A thumb's screw drive ends in a fork, and its push must reach the thumb's tip through a short link. We need 1,000 a year.

With the thumb open, the fork's pin and the tip's pin are 10.05 mm apart. Both pins are 2 mm, hardened and parallel. The fork's pin turns in the fork, so it must be fast in your part. The tip's pin is fast in the tip, so it must turn in yours. Fork and tip each give you a slot 3.3 mm wide. The fork's slot is 2.6 mm deep below its pin, and the link must be able to rock there.

The load is mostly a push. It is about 80 N in a full pinch, and about 380 N when someone presses 49 N against the thumb's pad. The joints are greased once, at assembly.

At 10 mm long there is nothing to bend or buckle, so a flat link is enough. It fills the slots with a thickness of 3 mm, leaving 0.15 mm on each side.

The eyes have a radius of 2.1 mm, which clears the floor of the fork's slot by 0.5 mm as the link rocks. Between them the link is 3 mm wide. There 380 N on 9 mm² is 42 MPa. At the pin it is about 68 MPa. Stainless 304 carries both without rust protection.

The outline is laser cut from 3 mm sheet, but a cut hole is too rough for a pivot, so both are reamed. One is 1.98 mm and grips the fork's pin. The other is 2.05 mm and turns on the tip's. Each is lightly countersunk on one side, from which its pin goes in.

The model, in FreeCAD:

```python
"""Thumb push link."""

import math
import FreeCAD as App
import Part
from FreeCAD import Vector

PIN_D = 2
RUN = 0.05
PIN_GRIP = 0.02
PIN_SEAT = PIN_D - PIN_GRIP
LINK_T = 3
LINK_W = 3
EYE_R = 2.1
TIP_PIVOT = (8.2, 64)
PUSH_PIN = (-12.2, 1.5)
THUMB_PLUNGER = (-5, 55.5)


def cross_bore(pin, d, half, lead_in=0.3):
    """A reamed hole along x through a limb, countersunk on the side from which its pin comes."""
    at, along = Vector(half, *pin), Vector(-1, 0, 0)
    sink = round(d + 2 * lead_in, 1)
    r, lip = d / 2, (sink - d) / 2
    return [
        Part.makeCylinder(r, 2 * half + 0.4, at, along),
        Part.makeCone(r + lip, r, lip, at, along),
    ]


PUSH_AT = (TIP_PIVOT[0] + PUSH_PIN[0], TIP_PIVOT[1] + PUSH_PIN[1])
PUSH_LINK = math.dist(THUMB_PLUNGER, PUSH_AT)


def make_flat_link(length, width, thickness, holes):
    """A link cut from sheet: z from pin to pin."""
    x = -thickness / 2
    neck = width / 2
    eye = math.sqrt(EYE_R ** 2 - neck ** 2)
    a, b = Vector(x, neck, eye), Vector(x, neck, length - eye)
    c, d = Vector(x, -neck, length - eye), Vector(x, -neck, eye)
    edges = [
        Part.LineSegment(a, b).toShape(),
        Part.Arc(b, Vector(x, 0, length + EYE_R), c).toShape(),
        Part.LineSegment(c, d).toShape(),
        Part.Arc(d, Vector(x, 0, -EYE_R), a).toShape(),
    ]
    link = Part.Face(Part.Wire(edges)).extrude(Vector(thickness, 0, 0))
    for z, hole_d in zip((0, length), holes):
        for tool in cross_bore((0, z), hole_d, thickness / 2, 0.2):
            link = link.cut(tool)
    return link


result = make_flat_link(PUSH_LINK, LINK_W, LINK_T, (PIN_SEAT, PIN_D + RUN))
Part.show(result)
```
